The front right column of a switchgear cabinet holds the truck's latch and the door locks, and forms a wire duct with the side sheet. Positions are from the cabinet's middle (x), frame front (y) and floor (z).

- Room: x 328 to the side sheet at 398, z 2 to 1600; the next part on the side sheet starts at y 365
- Truck latch: tongue 12 × 30 mm, entering 14.5 mm at y 42.5, z 616. 25 N·m on a jammed truck's screw, at 4.14 N·m per kN, gives 6.0 kN along y, half of it here
- Five lock cams at x 355, z 72, 404, 620, 1068 and 1516: 20 mm wide, reach 35 mm, entering upright and turning toward the side sheet; up to 390 N each in an arc fault
- Lower door's 10 mm bolt: y 29, z 331
- Truck door switch: 8 mm plunger at x 357, z 1471; two M4 screws in the inner wall, y 11 and 35
- Switch behind the lower door's bolt: two M4 screws in the front, x 349 and 373, z 331
- Humidity probe on the inner wall: two M4 screws, y 72 and 128, z 250
- Plug keeper: two studs welded into the inner wall by 8 mm spigots, at y 102, z 1514 and y 124, z 1537
- Sill, deck and lintel: riveted to the inner wall
- Wires must be reachable from the truck bay
- 300 a year

One folded sheet does the work of column and duct. The 2 mm galvanised DX51D is laser-cut and bent to a section 70 mm wide and 330 mm deep, open toward the side sheet. Lips at front and rear are riveted to that sheet, which closes the box.

The latch slot is 12.4 × 33 mm, so the tongue has 0.2 mm of play front and back. At 3.0 kN the tongue bears on 30 × 2 mm of edge: 3000 / 60 = 50 MPa.

Each lock has an upright slot, 49 × 26 mm, through which the cam enters. Turned a quarter, the cam reaches x 390 while the slot ends at x 368, so 22 mm of it lies behind solid sheet.

A window of 160 × 740 mm in the inner wall opens the duct to the truck bay. Six pressed-in M6 nuts round it hold a cover, because the back of the wall can't be reached. A 40 mm hole at z 250 lets wires in. Holes of 12 and 10 mm pass the door bolt and the switch plunger.

The part in CadQuery (millimetres):

```python
"""Right post."""

from math import cos, radians, sin
import cadquery as cq

WIDTH = 800
T, T_PLATE = 2, 3  # sheet and plate; bends have an inside radius of one thickness
HALF = WIDTH / 2
LIP, LIP_HOLE = 35, 20  # a riveted flange, and its row of holes
OPENING, POST_DEPTH = 328, 330  # half the width between the posts
SILL_Z, DECK_Z, LINTEL_Z = 460, 570, 1555
DUCT_WINDOW, LAP = ((105, 265), (700, 1440)), 32
WIRE_NOTCH_Y = 200
WIRE_HOLE = 40
BOX_Z = 1600
LOCK_Z = {"lower": (72, 404), "truck": (620, 1068, 1516)}
LOCK_X = 355
CAM_REACH = 35
CAM_WIDTH = 20
STOP_Z = {"lower": 361, "truck": 1471}
SOLENOID_TIP_X, SOLENOID_BOLT_Y, SOLENOID_BOLT_Z, SOLENOID_TRAVEL = OPENING - 6, 29, 331, 16
SCREW_Z = 616
TRAY_Y = (55, 425)
TRAY_Z = (586, 642)
BAR_DEPTH = 25
BAR_Y = TRAY_Y[0] - BAR_DEPTH / 2
NOSE = (12, 30)
CAM_PRESS = 2.5
DOOR_PRESS = 3.5
KEEPER_Y = 102
KEEPER_Z = 1514
KEEPER_TAIL = 28
KEEPER_WIDTH = 20
KEEPER_SWING = 18
STUD_SPIGOT = 8
STUD_D = 10
CLEAR = {3: 3.4, 4: 4.5, 5: 5.5, 6: 6.6, 8: 9, 10: 11, 12: 13.5, 16: 17.5}
CLINCH = {5: (6.4, 8.7, 2), 6: (8.7, 11, 4)}  # shank, body, height
RIVET_HOLE = 5
WEB_X = OPENING - HALF  # outer face of the web; x = 0 is the side of the cabinet


def grown(span, by):
    return span[0] - by, span[1] + by


def spread(first, last, count):
    return [first + (last - first) * k / (count - 1) for k in range(count)]


def row(us, vs):
    """Points at every combination of the two coordinates given."""
    return [(u, v) for u in us for v in vs]


# (y, z) in the flanges and the web
PROBE_SCREWS = row((100 - 28, 100 + 28), [250])
POST_RIVETS = row((LIP_HOLE, POST_DEPTH + 17), spread(50, 1550, 6))
SILL_RIVETS = row([LIP_HOLE], (SILL_Z + 22, DECK_Z - 22))
LINTEL_RIVETS = [(LIP_HOLE, (LINTEL_Z + BOX_Z) / 2)]
DECK_POST_RIVETS = row(spread(70, 300, 3), [DECK_Z - LIP_HOLE])
DUCT_SCREWS = row(grown(DUCT_WINDOW[0], LAP / 2), spread(*DUCT_WINDOW[1], 3))
WIRE_GROMMET = (WIRE_NOTCH_Y, 250)
TRAY_FLOOR = TRAY_Z[0] + T_PLATE

# the lower door's thrown bolt presses the first switch, the truck door's stop the second
BOLT_SWITCH_X = SOLENOID_TIP_X + SOLENOID_TRAVEL + CAM_PRESS - DOOR_PRESS - HALF
STOP_SWITCH_X = OPENING + T + SCREW_Z - TRAY_FLOOR - HALF
SWITCH_FIXING = (12, 36)
BOLT_SWITCH_SCREWS = [(BOLT_SWITCH_X + u, SOLENOID_BOLT_Z) for u in SWITCH_FIXING]
STOP_SWITCH_SCREWS = [(CAM_PRESS - DOOR_PRESS + u, STOP_Z["truck"]) for u in SWITCH_FIXING]

SWING = radians(KEEPER_SWING)
STOP_OFFSET = (KEEPER_WIDTH + STUD_D) / 2
KEEPER_PIVOT = (KEEPER_Y, KEEPER_Z)
KEEPER_STOP = (
    KEEPER_Y + KEEPER_TAIL * cos(SWING) - STOP_OFFSET * sin(SWING),
    KEEPER_Z + KEEPER_TAIL * sin(SWING) + STOP_OFFSET * cos(SWING),
)


def side_holes(x, d, points):
    """Holes through a sheet that lies across x, from x to x + T."""
    return cq.Workplane("YZ", origin=(x, 0, 0)).pushPoints(points).circle(d / 2).extrude(T)


def front_holes(d, points):
    """Holes through the front sheet, at (x, z)."""
    return cq.Workplane("XZ").pushPoints(points).circle(d / 2).extrude(-T)


def side_window(us, vs):
    """A rectangular block through the web."""
    return (
        cq.Workplane("YZ", origin=(WEB_X, 0, 0))
        .center(sum(us) / 2, sum(vs) / 2)
        .rect(us[1] - us[0], vs[1] - vs[0])
        .extrude(T)
    )


def post():
    """With the side sheet it makes a box column, which is also the wire duct."""
    r, R = T, 2 * T  # inside and outside of the bends
    end = POST_DEPTH + 30
    column = (
        cq.Workplane("XY", origin=(0, 0, T))
        .moveTo(-T, LIP)
        .lineTo(-T, R)
        .tangentArcPoint((-T - R, 0), relative=False)
        .lineTo(WEB_X + R, 0)
        .tangentArcPoint((WEB_X, R), relative=False)
        .lineTo(WEB_X, POST_DEPTH - R)
        .tangentArcPoint((WEB_X + R, POST_DEPTH), relative=False)
        .lineTo(-2 * T - r, POST_DEPTH)
        .tangentArcPoint((-2 * T, POST_DEPTH + r), relative=False)
        .lineTo(-2 * T, end)
        .lineTo(-T, end)
        .lineTo(-T, POST_DEPTH + r)
        .tangentArcPoint((-T - R, POST_DEPTH - T), relative=False)
        .lineTo(WEB_X + R, POST_DEPTH - T)
        .tangentArcPoint((WEB_X + T, POST_DEPTH - R), relative=False)
        .lineTo(WEB_X + T, R)
        .tangentArcPoint((WEB_X + R, T), relative=False)
        .lineTo(-T - R, T)
        .tangentArcPoint((-2 * T, R), relative=False)
        .lineTo(-2 * T, LIP)
        .close()
        .extrude(BOX_Z - T)
    )
    return (
        column.cut(side_window(*DUCT_WINDOW).edges("|X").fillet(10))
        .cut(side_holes(-2 * T, RIVET_HOLE, POST_RIVETS))
        .cut(side_holes(WEB_X, RIVET_HOLE, SILL_RIVETS + LINTEL_RIVETS + DECK_POST_RIVETS))
        .cut(side_holes(WEB_X, CLINCH[6][0], DUCT_SCREWS))
        .cut(side_holes(WEB_X, WIRE_HOLE, [WIRE_GROMMET]))
    )


def cam_slots(heights):
    """The lock cams pass through these while they point up."""
    length = CAM_REACH + CAM_WIDTH / 2 + 4
    return (
        cq.Workplane("XZ")
        .pushPoints([(LOCK_X - HALF, z + CAM_REACH + 2 - length / 2) for z in heights])
        .slot2D(length, CAM_WIDTH + 6, 90)
        .extrude(-T)
    )


nose_window = side_window(
    grown((BAR_Y, BAR_Y), (NOSE[0] + 0.4) / 2),
    grown((SCREW_Z, SCREW_Z), (NOSE[1] + 3) / 2),
)

column = (
    post()
    .cut(nose_window)
    .cut(cam_slots(LOCK_Z["lower"] + LOCK_Z["truck"]))
    .cut(side_holes(WEB_X, 12, [(SOLENOID_BOLT_Y, SOLENOID_BOLT_Z)]))
    .cut(side_holes(WEB_X, 4, PROBE_SCREWS))
    .cut(front_holes(CLEAR[4], BOLT_SWITCH_SCREWS))
    .cut(side_holes(WEB_X, CLEAR[4], STOP_SWITCH_SCREWS))
    .cut(front_holes(10, [(STOP_SWITCH_X, STOP_Z["truck"])]))
    .cut(side_holes(WEB_X, STUD_SPIGOT, [KEEPER_PIVOT, KEEPER_STOP]))
)

result = column
```
